- Top of a hand-held control pendant with five push buttons in one row.
- Datum: centre of the pendant, seen from above; x along it.
- Case: 296 × 68 mm outside, open at the top. Its rim ends 4 mm below the lid's inner face.
- Two pillars in the case carry the lid at (-134, 14) and (132, 19), each with an M4 screw from above.
- Buttons: 22 mm size, heads 29.5 mm across, contact blocks 30 mm wide along x and 40 mm long.
- The cable enters at the +x end; keep about 40 mm free there for its cores.
- Worked with welding gloves; gets dropped and knocked.
- Dust and spatter. 40 a year.

Gloved fingers set the layout. With the buttons 46.5 mm apart, 17 mm stays free between two heads, and the contact blocks don't touch. The row runs from x = -101 to 85, so it sits 8 mm off centre and leaves room for the cable's cores at the +x end. The holes are 22.3 mm.

The lid is laser-cut from 1.5 mm DC01 and folded on four sides. A 14 mm skirt reaches 8.5 mm down over the case and keeps spatter out of the joint. I leave 0.3 mm a side, so the lid measures 299.6 × 71.6 mm.

The top edges are bent to an inside radius of 4 mm, which is kinder to the hand than a sharp fold. The case's rim ends just where that bend begins, so it doesn't foul it. Two 4.5 mm holes take the screws into the pillars, which also carry the push on the buttons. The rim's edges are broken by 0.3 mm.

All four corners are welded shut down to the skirt's edge, before the lid is painted. The folded bends stop 5.5 mm short of each corner, and left open they would let spatter in through four holes about 5 mm across, above the case's rim. A copper block behind each corner carries the weld across the hole. Inside, the weld is dressed flush, so that the lid still slips over the case. Outside, only the point is dressed off, by 0.8 mm, to a radius of 7 mm about the centre of the bends, which leaves at least 1.3 mm of metal. A 7 mm radius that ran smoothly into both sides would cut right through the corner.

The model, in build123d:

```python
"""Pendant lid, modelled upside down: its top lies on z = 0 and the skirt points up, so y runs opposite to the pendant's seen from above."""

from build123d import *

SHEET_T = 1.5
LID_GAP = 0.3
BUTTON_HOLE = 22.3
PENDANT_L = 296
PENDANT_W = 68
PENDANT_SKIRT = 14
PENDANT_R = 4
BUTTON_X = -101
BUTTON_PITCH = 46.5
PENDANT_PILLARS = [(-134, 14), (132, 19)]
CLEAR = {3: 3.4, 4: 4.5, 5: 5.5, 6: 6.6, 8: 9, 10: 11, 12: 13.5, 16: 17.5, 30: 33}
SHEET_BREAK = 0.3
UP = (Align.CENTER, Align.CENTER, Align.MIN)
BUTTONS = [(BUTTON_X + k * BUTTON_PITCH, 0) for k in range(5)]


PENDANT_LID_L, PENDANT_LID_W = (size + 2 * (SHEET_T + LID_GAP) for size in (PENDANT_L, PENDANT_W))
PENDANT_LID_HOLES = [(x, -y) for x, y in PENDANT_PILLARS]


def folded_block(grow, dressed=False):
    """A block in the form of the folded lid, with its faces moved outward by grow. The bends meet in mitres; dressed rounds the upright edges too."""
    with BuildPart() as block:
        with Locations((0, 0, -grow)):
            Box(PENDANT_LID_L + 2 * grow, PENDANT_LID_W + 2 * grow, PENDANT_SKIRT + 2 * abs(grow), align=UP)
        bends = block.faces().sort_by(Axis.Z)[0].edges()
        uprights = block.edges().filter_by(Axis.Z)
        fillet(bends + uprights if dressed else bends, PENDANT_R + SHEET_T + grow)
    return block.part


outside, inside = folded_block(0), folded_block(-SHEET_T)
dressing = folded_block(SHEET_T, dressed=True)  # stands clear of the lid except at its corners, which it rounds

with BuildPart() as lid:
    # folded from sheet, then welded shut at its four corners and dressed
    add(outside)
    add(inside, mode=Mode.SUBTRACT)
    chamfer(lid.edges().group_by(Axis.Z)[-1], SHEET_BREAK)
    add(dressing, mode=Mode.INTERSECT)
    with Locations(*BUTTONS):
        Hole(BUTTON_HOLE / 2)
    with Locations(*PENDANT_LID_HOLES):
        Hole(CLEAR[4] / 2)

result = lid.part
```
